- Role: closes the front of a small water tank in a toy bee's head, clamps a vibrating mist disc there, and is the visible mouth.
- Datum: mouth axis; z = 0 at the tank's front face, forward positive.
- The disc sits in a silicone ring in a 20 mm pocket. The ring stands 0.5 mm proud of the face and seals on a bead between 14 and 16.8 mm diameter. Its squeeze must be even.
- The tank face is 23 mm across, with bosses for 2.3 mm screws at x = ±14.2.
- Two thin leads, 0.6 mm, leave the disc upward.
- The head's opening is 12.3 mm across. Its outer face leans back: z = 11.8 at 4 mm below the axis, 11.6 on the axis and 11.2 at the opening's top.
- Two 3 mm lamps, red and blue, must light the mist from the sides.
- Plain water, indoor.
- 100,000 a year.

Sealing comes first: the back must press the silicone bead evenly from only two screws, 28.4 mm apart. With about 2 MPa for the silicone and 19% squeeze, the bead pushes back with some 25 N. A flange 2.8 mm thick bows about 0.15 mm under that. At 1.5 mm it would bow 6.5 times as much and lose the squeeze in the middle.

The passage starts at 6 mm, so the flat back covers the bead all round but for the leads' groove, and opens to 10.4 mm, so the mist doesn't wet its walls. The tube is 11.75 mm across outside and ends at z = 11.6, flush with the head's face on the axis. As that face leans back, the tube's top edge stands 0.4 mm proud of it.

A cross-bar carries a 3.15 mm bore on each side at z = 6.7, so both lamps shine into the passage. A groove 2.2 mm wide and 1.5 mm deep in the back lets the leads out without pinching them.

It is one ABS moulding, parted at the flange. Two side pins form the lamp seats.

The part in CadQuery (millimetres):

```python
"""Nozzle. Along its own z from the tank's face: clamps the disc and forms the mouth."""

from math import radians, tan
import cadquery as cq

WALL = 1.5
RIB_DRAFT = 0.6
CLEAR = 2.5
JAW_TOP = 15.0
HEAD = [(JAW_TOP, 33.4, -72.3, -18.8), (21, 33.1, -72, -19.1), (27, 32.6, -71.5, -19.4), (32.5, 31.9, -70.9, -19.7), (38, 30.8, -69.8, -20), (43, 29.3, -68, -20.3),
        (48, 27.2, -65.2, -20.7), (52, 24.9, -61.8, -21.4), (55.5, 21.8, -57.8, -22.6), (58.3, 17.8, -53.5, -25.2), (60.3, 13, -48.8, -28.6), (61.4, 8, -44, -32.3)]
MOUTH_D = 12.0
POD_D = 23.0
POD_Y = -60.5
NOZZLE_EARS, NOZZLE_T, MOUTH_LAMP_X, MOUTH_LAMP_Y, LAMP_SEAT_D = 14.2, 2.8, 8.8, -67.2, 3.15


def lead_groove():
    """In the nozzle's back, for the disc's leads."""
    return cq.Workplane("XY").box(2.2, POD_D / 2 + 1 - 5.5, WALL + 1, centered=(True, False, False)).translate((0, 5.5, -1))


mouth, lamp = POD_Y - HEAD[0][2] - 0.2, POD_Y - MOUTH_LAMP_Y

flange = (
    cq.Workplane("XY")
    .circle(POD_D / 2)
    .extrude(NOZZLE_T)
    .union(cq.Workplane("XY").slot2D(2 * NOZZLE_EARS + 5.6, 5.6).extrude(NOZZLE_T))
    .faces(">Z")
    .workplane(origin=(0, 0, 0))
    .pushPoints([(NOZZLE_EARS, 0), (-NOZZLE_EARS, 0)])
    .hole(CLEAR)
)

top = cq.Workplane("XY", origin=(0, 0, NOZZLE_T))
spout_h = mouth - NOZZLE_T
spout = top.circle((MOUTH_D - 0.25) / 2 + spout_h * tan(radians(RIB_DRAFT))).extrude(spout_h, taper=RIB_DRAFT)
lamp_block = top.rect(2 * (MOUTH_LAMP_X - 1), 5.2).extrude(lamp + 2.5 - NOZZLE_T, taper=RIB_DRAFT)

bore = (
    cq.Workplane("XZ")
    .polyline([(0, -1), (3, -1), (3, WALL), (4.1, WALL + 2), (4.6, mouth - 1), (5.2, mouth + 0.1), (0, mouth + 0.1)])
    .close()
    .revolve(360, (0, 0, 0), (0, 1, 0))
)
lamp_seats = cq.Workplane("YZ").center(0, lamp).circle(LAMP_SEAT_D / 2).extrude(MOUTH_LAMP_X, both=True)

result = flange.union(spout).union(lamp_block).cut(bore).cut(lamp_seats).cut(lead_groove())
```
